- Closes the rear of a welded sheet-steel hood and holds a removable service panel.
- Datum: the hood's middle line and its bottom edge.
- Side walls: each offers a 25 mm flange to weld to, set 1.5 mm in from the rear face. The walls' inner faces are 797 apart.
- Roof: its underside is 808.5 up.
- Service panel: 556 x 506, centred 485 up, flush with the rear face.
- The panel's rim is 14 mm deep. Sponge tape behind its top and bottom edges is 9 wide and squeezed to 2 mm.
- It stands on two 4 mm pins, 400 apart and 8.75 behind the face, and is tilted out and lifted off.
- Two latch bolts, 14 wide and 4 thick, bear at mid-height, 16 behind the face.
- No load but the panel. Indoors; 150 a year.

With so little load, the skin only has to stay flat and give the panel a true frame. One 1.5 mm DC01 sheet, 797 x 808.5, lies on the walls' flanges, with its sides level with their inner faces, and is welded under the roof, so these three edges need no folds of their own.

The lower edge does need one. It is free for 750 mm between the flanges, and if it is left flat, a push of 50 N at its middle bends it in by about 7 mm. So it has an inward fold, 15 mm deep and 700 long, which ends 25 mm short of each flange. With 30 mm of the sheet above it, the fold has a second moment of area of 1100 mm4, and bends by 50 x 750³ / (48 x 210 000 x 1100) = 1.9 mm.

All its other bends are round the opening. That is 560 x 510, which leaves a 2 mm gap round the panel. The upper and lower edges fold in 16 mm: 14 for the panel's rim and 2 for the tape. They then return 12 mm, a ledge wide enough for the 9 mm tape.

The side edges fold in 20 mm and have notches 15 wide, in which the latch bolts bear. The opening's lower fold has two 4.8 mm holes, loose enough for the pins to come out at a tilt. The upper fold has the same two, which this panel doesn't use.

Laser cutting and a press brake suit 150 a year, and the sheet is coated with the finished hood.

CAD program (build123d, mm):

```python
"""Hood back, seen from outside: z = 0 is its outer face. y counts from the floor, so the hood's bottom edge is at y = 680."""

from build123d import *

WIDTH = 800
DECK = 680
TOP = 1490
SKIN = 1.5  # sheet of the skins; every bend has its sheet's thickness as inside radius
LIP = 12  # rebate behind the panel
RIM = 16
PANEL_PIN = (4, 8, 6)
PANEL_PIN_IN = 80
PANEL_PIN_Z = -(RIM + SKIN) / 2
BACK_PANEL = ((-280, 280), (910, 1420))
LATCH_BOLT = (14, 4)
EDGE_FOLD = (700, 15)  # length and depth; stiffens the lower edge between the walls' flanges
LOOSE = {4: 4.8, 5: 5.8, 6: 7}  # loose holes; the first is for the panel's 4 mm pins
ADD, CUT = Mode.ADD, Mode.SUBTRACT
WAY = {"X": (1, 0, 0), "Y": (0, 1, 0), "Z": (0, 0, 1)}
CENTRE = ((0, 0),)


def across(axis, at):
    return {"X": Plane.YZ.offset(at), "Y": Plane.XZ.offset(-at), "Z": Plane.XY.offset(at)}[axis]


def both(size, at=0):
    return (at - size / 2, at + size / 2)


def grid(u, v, at=(0, 0)):
    """The corners of a rectangle; two points if one side is 0."""
    return sorted({(a, b) for a in both(u, at[0]) for b in both(v, at[1])})


def pad(axis, span, u, v, at=CENTRE, r=0, mode=ADD):
    with BuildSketch(across(axis, span[0])) as sketch:
        with Locations(*at):
            RectangleRounded(u, v, r) if r else Rectangle(u, v)
    extrude(sketch.sketch, span[1] - span[0], dir=WAY[axis], mode=mode)


def rod(axis, span, d, at=CENTRE, mode=ADD):
    with BuildSketch(across(axis, span[0])) as sketch:
        with Locations(*at):
            Circle(d / 2)
    extrude(sketch.sketch, span[1] - span[0], dir=WAY[axis], mode=mode)


def slab(x, y, z, mode=ADD):
    pad("Z", z, abs(x[1] - x[0]), abs(y[1] - y[0]), [(sum(x) / 2, sum(y) / 2)], mode=mode)


def hole(axis, span, d, at=CENTRE):
    rod(axis, span, d, at, CUT)


def bent_section(plane, points, t):
    """Sheet along the points, which are the corners of one face; the metal lies to their right."""
    face = [Vector(p) for p in points]
    ways = [(b - a).normalized() for a, b in zip(face, face[1:])]
    right = [Vector(w.Y, -w.X) for w in ways]
    back = [p + (a + b) * (t / (1 + a.dot(b))) for p, a, b in zip(face, [right[0], *right], [*right, right[-1]])]
    with BuildSketch(plane) as sketch:
        Polygon(*[(p.X, p.Y) for p in face + back[::-1]], align=None)
        for k, (a, b) in enumerate(zip(ways, ways[1:]), 1):
            outer, inner = (face[k], back[k]) if a.cross(b).Z < 0 else (back[k], face[k])
            fillet(sketch.vertices().sort_by_distance(outer)[0], 2 * t)
            fillet(sketch.vertices().sort_by_distance(inner)[0], t)
    return sketch.sketch


def flange(a, b, depth, lip=0, relief=None, face=Plane.XY, t=SKIN):
    """Folds the edge a-b of a face inward, with a relief at each end. Seen from outside the sheet lies left of a-b; a lip returns as a rebate."""
    start, end = face.from_local_coords(a), face.from_local_coords(b)
    along, length, relief, reach = (end - start).normalized(), (end - start).length, relief or t, 3 * t
    section = Plane(start, face.z_dir.cross(along), along)
    with BuildSketch(section.offset(-relief)) as notch:
        Rectangle(reach, t, align=(Align.MIN, Align.MAX))
    extrude(notch.sketch, length + 2 * relief, dir=along, mode=CUT)
    extrude(bent_section(section, [(-lip, -depth)] * bool(lip) + [(0, -depth), (0, 0), (reach, 0)], t), length, dir=along)


def opening(u, v):
    """An opening for a lift-off panel: flanged all round, with a rebate above and below. Both rebates have holes for pins; the panel stands in the lower ones."""
    slab(u, v, (-SKIN, 0), CUT)
    for a, b in (((u[1] - 4, v[0]), (u[0] + 4, v[0])), ((u[0] + 4, v[1]), (u[1] - 4, v[1]))):
        flange(a, b, RIM, LIP)
    for a, b in (((u[0], v[0] + 30), (u[0], v[1] - 30)), ((u[1], v[1] - 30), (u[1], v[0] + 30))):
        flange(a, b, RIM + LATCH_BOLT[1])
    pad("X", (u[0] - SKIN, u[1] + SKIN), LATCH_BOLT[0] + 1, LATCH_BOLT[1], [(sum(v) / 2, -RIM - LATCH_BOLT[1] / 2)], mode=CUT)  # the latches' bolts lie in these notches
    hole("Y", (v[0] - SKIN, v[1] + SKIN), LOOSE[PANEL_PIN[0]], grid(u[1] - u[0] - 2 * PANEL_PIN_IN, 0, (sum(u) / 2, PANEL_PIN_Z)))


with BuildPart() as back:
    slab(both(WIDTH - 2 * SKIN), (DECK, TOP - SKIN), (-SKIN, 0))
    opening(*BACK_PANEL)
    flange((-EDGE_FOLD[0] / 2, DECK), (EDGE_FOLD[0] / 2, DECK), EDGE_FOLD[1])

result = back.part
```
